At a robot's elbow, a cable bundle 19 mm across comes in from the side and turns down into a hollow shaft. Please design the cover that shields this bend. The cables are laid before it goes on, and it must come off without unplugging them.

Take the shaft's axis and the flat face of the casting round it as datum, with z outward.

- The face is 202 mm across, with three M6 threads evenly spaced on a 182 mm circle.
- The bundle arrives opposite one of these threads, with its middle at z = 35.
- A bearing cover on the face, 138 mm across, stands up to z = 12. The shaft's end turns inside it, at z = 8.
- A moving rod passes 128 mm from the axis, so stay within a radius of 120 mm. The cables clipped to it pass at 110 mm, between z = 41 and 60, so stay within 100 mm above z = 35.

The cover carries only itself, on an arm that swings at 140 degrees/s in a dusty hall. Quantity: 40 a year.

A round dome suits the job: it clears the bearing cover all round and leaves the bundle room to bend. It stands 72 mm high with walls of about 4 mm, which leaves 68 mm inside. At the top of the bearing cover there are still 8 mm of air around it.

The cable opening is 48 mm wide and reaches up to z = 58, where the bundle's upper side lies at about 45. It runs right down through the flange, so the cowl drops over cables that are already laid and lifts off the same way.

The flange is 5 mm thick and 202 mm across, like the face under it, and so stays well inside the rod's path. Where the rod's cables pass, the dome's radius is 78 mm, which leaves 32 mm between them. Three 6.6 mm holes match the threads. One lies opposite the opening, and the other two stand well clear of it.

With no load to carry, PA12 is strong enough. Forty a year don't pay for a mould, so it is powder printed, opening included.

The part in CadQuery (millimetres):

```python
"""Cable cowl. Covers the cables' bend into the hollow shaft; they come in from -x."""

import cadquery as cq

CLEAR = {3: 3.4, 4: 4.5, 5: 5.5, 6: 6.6, 8: 9, 10: 11, 12: 13.5, 16: 17.5, 20: 22}
COWL_CIRCLE = 182

cowl = (
    cq.Workplane("XZ")
    .polyline([(0, 0), (101, 0), (101, 5), (82, 5), (74, 72), (0, 72)])
    .close()
    .revolve(360, (0, 0, 0), (0, 1, 0))
    .faces(">Z")
    .edges("%CIRCLE")
    .fillet(30)
)

hollow = (
    cq.Workplane("XZ")
    .polyline([(0, 0), (78.6, 0), (70.4, 68), (0, 68)])
    .close()
    .revolve(360, (0, 0, 0), (0, 1, 0))
    .faces(">Z")
    .edges("%CIRCLE")
    .fillet(26)
)

window = (
    cq.Workplane("XY")
    .box(75, 48, 88)
    .edges("|X")
    .fillet(22)
    .translate((-72.5, 0, 14))
)

holes = (
    cq.Workplane("XY")
    .polarArray(COWL_CIRCLE / 2, 0, 360, 3)
    .circle(CLEAR[6] / 2)
    .extrude(5)
)

result = cowl.cut(hollow).cut(window).cut(holes)
```
